Each motor of a drone sits in a round nacelle made of two plastic half skins. The open front needs an edge that holds the halves together and lets the cooling air in.
- Nacelle: 78 mm outside, 75 mm inside, skins bonded along the sides.
- The motor's spinning bell is 70 mm in diameter, on the same axis. It runs through the opening and stands 6 mm out of it, at up to 7,400 rpm.
- Bond line 0.15 mm.
- Nothing may stand out beyond the nacelle's outside.
- Exposed to grit and knocks in handling.
- 120 a year.

Only 2.5 mm of radius lies between the bell and the nacelle's inner wall, and the ring must share it with a safe running gap. That calls for a thin, true, stiff ring, so I turn it from 6061-T6 tube and part it off.

The bore is 73 mm, which leaves 1.5 mm round the bell. The spigot is 74.7 mm outside, so its wall is 0.85 mm with the adhesive's 0.15 mm around it. A printed plastic ring that thin would be too soft to keep the halves round. The spigot reaches 14 mm into the nacelle and gives both skins a common bond.

In front, a lip 2 mm thick runs out to the nacelle's full 78 mm. It covers the cut edges of the skins, takes the knocks, and stops the ring at its depth during bonding.

The model, in build123d:

```python
"""Motor ring."""

from functools import cache
from build123d import *

BOND = 0.15              # adhesive line
SHELL = 1.5
NACELLE_R = 39
RING_LONG, RING_LIP, RING_BORE = 14, 2, 73


@cache
def make_motor_ring():
    """The lip of the cooling inlet; bonded into the nacelle's mouth, it ties the two skins together."""
    with BuildPart() as ring:
        Cylinder(NACELLE_R, RING_LIP, align=(Align.CENTER, Align.CENTER, Align.MIN))
        Cylinder(NACELLE_R - SHELL - BOND, RING_LONG, align=(Align.CENTER, Align.CENTER, Align.MAX))
        Cylinder(RING_BORE / 2, 3 * RING_LONG, mode=Mode.SUBTRACT)
    return ring.part


result = make_motor_ring()
```
